Eight sprung arms carry the road wheels of a tracked rover. Each needs a plain bearing that stays in the arm and turns on a fixed steel journal of 7.95 mm.

Datum: the arm's inner face, outward positive. The arm is 3 mm thick with an 11 mm hole. The journal's foot ends at -4.1 and a washer begins at 5.1; both are 10 mm across. A screwed keeper on the inner face overhangs to 6.1 mm from the axis with a 1 mm gap beneath it; its neck starts at 6.9 mm.

The wheel pushes up with 33 N at 30, and the spring pulls with 59 N at -13.3. Together that is 86 N across the bearing and 0.68 N m of tilt. The arm swings 30 degrees, slowly, in dust. Make 4,000 a year.

Tilt decides the length. I use 9 mm, nearly all the room between foot and washer, with 0.2 mm of end play left. The cross load gives 86 / (8 x 9) = 1.2 MPa and the tilt adds 6 x 680 / (8 x 9²) = 6.3 MPa at the ends. A bush only as long as the arm is thick would see about 60 MPa.

Greased phosphor bronze suits slow swinging on steel. The bore is 8 mm, so the journal has 0.05 mm of play before the press closes the bore a little.

The seat is 11.03 mm, a light press in the arm's hole, with a lead-in at its end. A flange of 13.5 x 1 mm stops it against the inner face and slips under the keeper, so the bush can't work out either way even if the press loosens. It projects 4 mm inward and 5 mm outward from that face. Seat, flange and reamed bore are made in one set-up on the lathe, which keeps them concentric.

CAD program (CadQuery, mm):

```python
"""Pivot bush. Pressed into the arm up to its flange, and greased; its length bears the tilt and yaw of the overhung wheel and spring.

Z points outward from the bush's inner end; the arm's inner face lies at z = 4."""

import cadquery as cq

LEAD_IN = 0.3
PLATE_OUT = 80
ARM_IN = PLATE_OUT + 5
BUSH_BORE, BUSH_D, BUSH_L, BUSH_TIGHT, BUSH_FLANGE_D, BUSH_FLANGE_T = 8, 11, 9, 0.03, 13.5, 1  # the arm's plain bearing
SLEEVE_FOOT_T = 0.9
ARM_PLAY = 0.2
BUSH_Y = PLATE_OUT + SLEEVE_FOOT_T + ARM_PLAY / 2

BUSH_R, BUSH_SHOULDER = (BUSH_D + BUSH_TIGHT) / 2, ARM_IN - BUSH_Y
PIVOT_BUSH = ((BUSH_D / 2, 0), (BUSH_D / 2, BUSH_SHOULDER - BUSH_FLANGE_T), (BUSH_FLANGE_D / 2, BUSH_SHOULDER - BUSH_FLANGE_T), (BUSH_FLANGE_D / 2, BUSH_SHOULDER),
              (BUSH_R, BUSH_SHOULDER), (BUSH_R, BUSH_L - LEAD_IN), (BUSH_R - LEAD_IN, BUSH_L))


def bush(outside, bore):
    """The half section through (r, z) points, revolved about Z."""
    return (
        cq.Workplane("XZ")
        .polyline([(bore / 2, outside[0][1]), *outside, (bore / 2, outside[-1][1])])
        .close()
        .revolve(360, (0, 0, 0), (0, 1, 0))
    )


result = (
    bush(PIVOT_BUSH, BUSH_BORE)
    .faces(">Z")
    .edges(cq.selectors.RadiusNthSelector(0))
    .chamfer(LEAD_IN)
)
```
